- Base of a table-top robot arm: it carries the column and lets the supply cable in at the rear. 300 a year.
- Datum: the column axis and the flat mounting face underneath.
- Below: two slotted rails, with M10 bolts on a 160 mm square.
- Above: the column's face at 79 mm. It has a 152 mm spigot 4 mm long, a 146 mm bore, six M8 threads 17 mm deep on a 167 mm circle, and a 6 mm dowel on that circle.
- A drive and its cable clip hang from the column to 25 mm above the mounting face, within 100 mm diameter.
- Rear: a 100 x 60 mm connector plate on an upright face 130 mm behind the axis, centred 37 mm up, with M4 screws at 88 x 49 mm. Its connectors reach 18 mm inward.
- Load: 250 N m tipping and 250 N m twisting.
- Coolant may drip in. The foot must be earthed.

A hollow base with a side tunnel is a natural casting. Iron is stiff, and its weight sits low, where it steadies the arm. At 300 a year a sand pattern is enough.

A 198 mm square plate, 32 mm thick, leaves about 13 mm of metal outside each M10 hole. A round collar rises from it to the column. The cored room is 142 mm wide at its 12 mm floor, which leaves 13 mm under the cable clip. A 68 x 42 mm tunnel leads to the connector face. The outer walls and the round room have 2° of draft.

The M8 column screws enter from below, with their heads in counterbores 13 mm deep, so that nothing touches the rails. Tipping loads the worst of them by 4 x 250 / (6 x 0.167) = 1.0 kN.

Only the seats are machined: column face and bore, bolt spots, underside and connector face. A 6 mm drain lets coolant out. One earth thread lies in a niche behind the connector plate, and another on the outside.

CAD program (build123d, mm):

```python
"""Foot."""

import math
from typing import NamedTuple
from build123d import *

DRAFT = 2
LEAD_IN = 0.5
PITCH, FINE_PITCH = {3: 0.5, 4: 0.7, 5: 0.8, 6: 1, 8: 1.25, 10: 1.5}, {8: 0.75, 12: 1}
CLEARANCE = {3: 3.4, 4: 4.5, 5: 5.5, 6: 6.6, 8: 9, 10: 11}
FOOT_W, FOOT_T, FOOT_CORNER, FOOT_EDGE, FOOT_BLEND, FOOT_BOLTS, FOOT_SPOT_D = 198, 32, 6, 1.2, 2, 160, 23
COLLAR_D, COLLAR_Z = 189, 79
BOX_X, BOX_LEN, BOX_W, BOX_Z = -130, 90, 110, 73
FOOT_FLOOR, FOOT_ROOM_D, TUNNEL_W, TUNNEL_H, TUNNEL_Z = 12, 144, 68, 42, 37
PANEL_SCREWS = (88, 49)
SIDE_HOLE_Z = 18
DRAIN_D = 6
EARTH_NICHE_D = 18
EARTH_NICHE_Y = -39
EARTH_NICHE_DEPTH = 16
COLUMN_SPIGOT_D = 152
COLUMN_SPIGOT = 4
COLUMN_PCD = 167
NOTCH_LEN = 18
X, Y, Z = Vector(1, 0, 0), Vector(0, 1, 0), Vector(0, 0, 1)
SLOPE = math.tan(math.radians(DRAFT))


def facing(point, out, across=None):
    """A place whose Z points along out."""
    return Location(Plane(point, across or (Y if abs(out.X) > 0.9 else X), out))


def up(z):
    return Pos(0, 0, z)


FLIP = Rot(180, 0, 0)


def circle_of(place, pcd, count, start=0):
    return [place * Rot(0, 0, start + 360 * k / count) * Pos(pcd / 2, 0, 0) for k in range(count)]


def corners_of(place, spacing):
    return [place * Pos(i * spacing[0] / 2, j * spacing[1] / 2, 0) for i, j in ((-1, -1), (1, -1), (1, 1), (-1, 1))]


def radial(place, radius, angle=0):
    """A place on a cylinder about the given place's Z, pointing outward."""
    return place * Rot(0, 0, angle) * Pos(radius, 0, 0) * Rot(0, 90, 0)


PANEL_SEAT = facing((BOX_X, 0, TUNNEL_Z), -X)
FOOT_EARTH = PANEL_SEAT * Pos(EARTH_NICHE_Y, 0, -EARTH_NICHE_DEPTH)


def disc(d):
    with BuildSketch(mode=Mode.PRIVATE) as sketch:
        Circle(d / 2)
    return sketch.sketch


def slab(width, height, corner):
    with BuildSketch(mode=Mode.PRIVATE) as sketch:
        RectangleRounded(width, height, corner)
    return sketch.sketch


def pad(place, outline, height, edge=0):
    """The outline drawn up from the place with draft, its top edge rounded."""
    with BuildPart(mode=Mode.PRIVATE) as part:
        extrude(outline, height, taper=DRAFT)
        if edge:
            fillet(part.faces().sort_by(Axis.Z)[-1].edges(), edge)
    return place * part.part


def boss(place, d, height, edge=0):
    """A round boss with draft, whose top of diameter d lies at the place."""
    return pad(place * up(-height), disc(d + 2 * SLOPE * height), height, edge)


def foot_form(below=0, above=0):
    """Plate, collar and connector box. The arguments are stock on the machined faces."""
    with BuildPart(mode=Mode.PRIVATE) as part:
        add(pad(up(-below), slab(FOOT_W + 2 * SLOPE * below, FOOT_W + 2 * SLOPE * below, FOOT_CORNER), FOOT_T + below, FOOT_EDGE))
        add(pad(up(FOOT_T - 2), disc(COLLAR_D), COLLAR_Z + above - FOOT_T + 2))
        fillet(part.edges(Select.NEW), FOOT_BLEND + 0.1)
        add(pad(Pos(BOX_X - 5 + BOX_LEN / 2, 0, -below), slab(BOX_LEN + 2 * SLOPE * below, BOX_W + 2 * SLOPE * below, FOOT_CORNER + 1), BOX_Z + below, 3))
        fillet(part.edges(Select.NEW), FOOT_BLEND)
    return part.part


def foot_room(past=1):
    with BuildPart(mode=Mode.PRIVATE) as part:
        add(boss(up(FOOT_FLOOR) * FLIP, FOOT_ROOM_D - 2, COLLAR_Z + past - FOOT_FLOOR, 3))
        extrude(facing((-40, 0, TUNNEL_Z), -X) * slab(TUNNEL_W, TUNNEL_H, 8), -BOX_X - 36 + past)
    return part.part


class Holes(NamedTuple):
    """Like holes. Each place lies in the mouth, with Z out of the metal.

    kind: drill (through), tap, ream, flat (counterbore or spot face), pocket (milled round), seat (a fitted bore with a lead-in),
    notch (a slot that runs out along the place's X)."""

    name: str
    places: list
    kind: str
    d: float
    depth: float
    above: float = 0  # metal that may stand over the mouth
    sink: float = 0
    fine: bool = False

    @property
    def pitch(self):
        return (FINE_PITCH if self.fine else PITCH)[self.d]

    @property
    def drill(self):
        """Diameter of the twist drill, and how deep its full diameter goes."""
        if self.kind == "tap":
            return round(self.d - self.pitch + 0.01, 1), self.depth + 2 * self.pitch
        return (round(self.d) - (0.5 if self.d > 13 else 0.2), self.depth + 1) if self.kind == "ream" else (self.d, self.depth + 0.5)


def threads(name, places, m, depth, through=False, fine=False):
    holes = Holes(name, places, "tap", m, depth, fine=fine)
    return holes._replace(depth=depth + 2.5 * holes.pitch * through)


def clearances(name, places, m, depth):
    return Holes(name, places, "drill", CLEARANCE[m], depth)


def lifted(places, z):
    return [place * up(z) for place in places]


def hole_form(holes):
    r, top = holes.d / 2, holes.above + 0.5
    if holes.kind == "notch":
        with BuildSketch(Plane((NOTCH_LEN / 2, 0, top)), mode=Mode.PRIVATE) as slot:
            SlotCenterToCenter(NOTCH_LEN, holes.d)
        return Solid.extrude(slot.sketch.face(), -Z * (top + holes.depth))
    mouth = holes.sink / 2 - r if holes.sink else LEAD_IN * (holes.kind == "seat")
    points = [(0, top), (r + mouth, top), *([(r + mouth, 0), (r, -mouth)] if mouth else [])]
    if holes.kind in ("flat", "pocket", "seat"):
        points += [(r, -holes.depth), (0, -holes.depth)]
    else:
        d, deep = holes.drill
        points += [(r, -holes.depth), (d / 2, -holes.depth)] * (holes.kind != "drill") + [(d / 2, -deep), (0, -deep - 0.3 * d)]
    return Solid.revolve(Face(Wire.make_polygon([(x, 0, z) for x, z in points])), 360, Axis.Z)


def cut(*features):
    """Takes the holes out of the piece that is being built."""
    for holes in features:
        form = hole_form(holes)
        add([place * form for place in holes.places], mode=Mode.SUBTRACT)


FOOT_BOLT_SEATS = corners_of(up(FOOT_T - 1.5), (FOOT_BOLTS, FOOT_BOLTS))
COLUMN_THREADS = threads("foot screws", circle_of(up(COLLAR_Z) * FLIP, COLUMN_PCD, 6, 30), 8, 17)
COLUMN_SCREW_GRIP = 66
COLUMN_SCREW_SEATS = lifted(COLUMN_THREADS.places, COLUMN_SCREW_GRIP)
COLUMN_DOWEL = Pos(COLUMN_PCD / 2, 0, COLLAR_Z)
PANEL_THREADS = threads("connector plate", corners_of(PANEL_SEAT, PANEL_SCREWS), 4, 9)
FOOT_HOLES = [
    Holes("column pilot", [up(COLLAR_Z)], "seat", COLUMN_SPIGOT_D, COLUMN_SPIGOT + 1),
    Holes("column screw heads", COLUMN_SCREW_SEATS, "flat", 14, 0, above=COLLAR_Z - COLUMN_SCREW_GRIP),
    clearances("column screws", COLUMN_SCREW_SEATS, 8, COLUMN_SCREW_GRIP),
    Holes("column dowel", [COLUMN_DOWEL], "ream", 5.99, 8),
    Holes("bolt seats", FOOT_BOLT_SEATS, "flat", FOOT_SPOT_D, 0, above=1.5),
    clearances("bolts", corners_of(FLIP, (FOOT_BOLTS, FOOT_BOLTS)), 10, FOOT_T),
    PANEL_THREADS,
    Holes("outer earth strap", [radial(up(SIDE_HOLE_Z), FOOT_W / 2 - SIDE_HOLE_Z * SLOPE, -90)], "tap", 5, 6.5, sink=8),
    Holes("drain", [FLIP], "drill", DRAIN_D, FOOT_FLOOR),
    Holes("earth niche", [FOOT_EARTH], "pocket", EARTH_NICHE_D, 0, above=EARTH_NICHE_DEPTH),
    threads("earth screw", [FOOT_EARTH], 4, 7),
]

with BuildPart() as part:
    add(foot_form())
    add(foot_room(), mode=Mode.SUBTRACT)
    split(bisect_by=Plane.YZ.offset(BOX_X))
    cut(*FOOT_HOLES)

result = part.part
```
